Hands and cables near a robot's deck must stay off the left drive tyre. We want a guard over at least the inboard half of its tread.

All positions: x outward from the robot's middle, y rearward from the axle, z from the floor.

- Tyre: 356 mm diameter, 76 wide, centred on x 268, axle at z 178. On bumps the axle rises 5 mm and moves back 5 mm. Keep 4 mm clear even then.
- Fixing: a flat cover at z 338, over a steel ledge with M5 threads at (162, -48) and (162, 48).
- Deck posts and lashing eyes leave the space from y -135 to 127 free. Above, a post of the deck ends at z 394.

The only load is its own weight in 3 g bumps. It gets grit and splashes. Twenty a year.

The guard has to reach from a ledge beside the wheel to the middle of the tread, so it is a foot, an upright web and a curved roof in one piece. Printing it in PA12 powder makes that without a tool or joints. It is dyed black, so scratches from grit show little.

The foot is 3 mm thick, 120 mm long, with two 5.5 mm holes. The web, 4 mm thick at x 198 to 202, stands 28 mm inboard of the tyre.

The roof is 4 mm thick and runs out to x 270, just past the middle of the tread. Its outer edge turns down by 5 mm and thickens to 6, which stiffens the free side. The roof's arc is flatter than the tyre. It comes closest behind the axle: 11 mm at rest and about 5 mm when the wheel is up.

The front edge has a lip with five small ribs, and a raised field lies behind it.

The model, in CadQuery:

```python
"""Fender left."""

import cadquery as cq

FRAME_T = 5
FRAME_TOP = 330
SHELF_TOP = FRAME_TOP + FRAME_T
WING_SCREW_X = 162
FENDER_SCREW_Y = (-48, 48)
WALL = 3
FENDER_ARC, FENDER_X, FENDER_T = [(-108, 372), (-20, 381), (100, 355)], (198, 254, 270), 4  # the tail clears the tyre at the top of its travel
FENDER_STEP, FENDER_RIBS, FENDER_RIB_PITCH = (204, 248, -52), 5, 10


def shifted(points, by):
    return [(p[0] + by[0], p[1] + by[1]) for p in points]


def fender_band(x, drop, thickness):
    top = shifted(FENDER_ARC, (0, -drop))
    low = shifted(FENDER_ARC, (0, -drop - thickness))
    return (
        cq.Workplane("YZ", origin=(x, 0, 0))
        .moveTo(*top[0])
        .threePointArc(top[1], top[2])
        .lineTo(*low[2])
        .threePointArc(low[1], low[0])
        .close()
    )


def make_fender_left():
    inner, crease, outer = FENDER_X
    foot = SHELF_TOP + WALL
    bands = [fender_band(inner, 0, FENDER_T), fender_band(crease, 0, FENDER_T), fender_band(outer, 5, FENDER_T + 2)]
    fender = cq.Workplane(obj=cq.Solid.makeLoft([band.val() for band in bands], True))

    # front lip
    lip = (
        cq.Workplane("YZ", origin=(inner, 0, 0))
        .polyline([(-108, 371), (-108, 360), (-98, 360), (-92, 374)])
        .close()
        .extrude(crease + 8 - inner)
    )

    start, end, reach = FENDER_STEP
    step = fender_band(start, -2.5, 4).extrude(end - start).intersect(
        cq.Workplane("XY", origin=(start - 1, reach, SHELF_TOP)).box(end - start + 2, -100, 100, centered=False)
        if False
        else cq.Workplane("XY", origin=((start + end) / 2, reach - 50, 370)).box(end - start + 2, 100, 100)
    )
    ribs = (
        cq.Workplane("XY", origin=((start + end) / 2, FENDER_ARC[0][0], 365.5))
        .rarray(FENDER_RIB_PITCH, 1, FENDER_RIBS, 1)
        .box(4, 3, 8)
    )

    web = (
        cq.Workplane("YZ", origin=(inner, 0, 0))
        .polyline([(-70, foot), (70, foot), (70, 363), (20, 375), (-30, 379), (-70, 376)])
        .close()
        .extrude(FENDER_T)
    )
    flange = (
        cq.Workplane("XY", origin=(0, 0, foot))
        .moveTo(WING_SCREW_X - 10, -60)
        .rect(inner + 1 - (WING_SCREW_X - 10), 120, centered=False)
        .pushPoints([(WING_SCREW_X, y) for y in FENDER_SCREW_Y])
        .circle(5.5 / 2)
        .extrude(WALL)
    )
    return fender.union(lip).union(step).union(ribs).union(web).union(flange)


result = make_fender_left()
```
